- Joins the top of a gym machine's front leg to the beam that carries its levers.
- Datum: the centre of the leg's top. The leg is 38.1 mm square tube, permanently fixed below the plate.
- The beam lies on the plate, crosswise to the machine. It is 63.5 mm wide, with corners of 4 mm radius, and two M12 bolts come down through it, 65 mm either side of the datum along the beam. Nuts go on from below.
- Loads: 3.5 kN down, and a twist of 340 N·m about the beam's length when a user hangs on a lever at the end of its travel.
- 600 a year, two per machine.

The twist settles the thickness. The beam tips over the edge of its flat underside, where the corner radius begins, 27.75 mm from the bolt line, so 340 N·m puts about 6.1 kN into each bolt. If all of that bends the plate at the leg's wall, 46 mm from the bolt, a plate 63.5 mm wide and 9.53 mm thick sees about 290 MPa. S355 takes that. A 6.35 mm plate would see about 660 MPa and yield.

The width matches the beam. The length of 184 mm leaves 27 mm from each bolt's centre to the end. The holes are 13 mm, larger than the plate is thick, so the laser cuts them cleanly, and they leave a little room to line up the beam. Corners are 5 mm radius. The plate is tumbled, welded to the leg and powder-coated with it.

CAD program (FreeCAD, mm):

```python
"""Beam plate."""

import FreeCAD as App
import Part
from FreeCAD import Vector

SIDES = (-1, 1)  # left, right
DEEP = 63.5
THICK = 9.53
PLATE_R = 5
M12_HOLE = 13
BEAM_PLATE = 184
BEAM_PITCH = 130


def pair(pitch, middle=0):
    return [middle + s * pitch / 2 for s in SIDES]


holes = [(0, y) for y in pair(BEAM_PITCH)]

plate = Part.makeBox(DEEP, BEAM_PLATE, THICK, Vector(-DEEP / 2, -BEAM_PLATE / 2, 0))
upright = [
    e for e in plate.Edges
    if abs(e.Vertexes[0].Z - e.Vertexes[-1].Z) > THICK / 2
]
plate = plate.makeFillet(PLATE_R, upright)
bores = [Part.makeCylinder(M12_HOLE / 2, THICK, Vector(x, y, 0)) for x, y in holes]

result = plate.cut(bores)
Part.show(result)
```
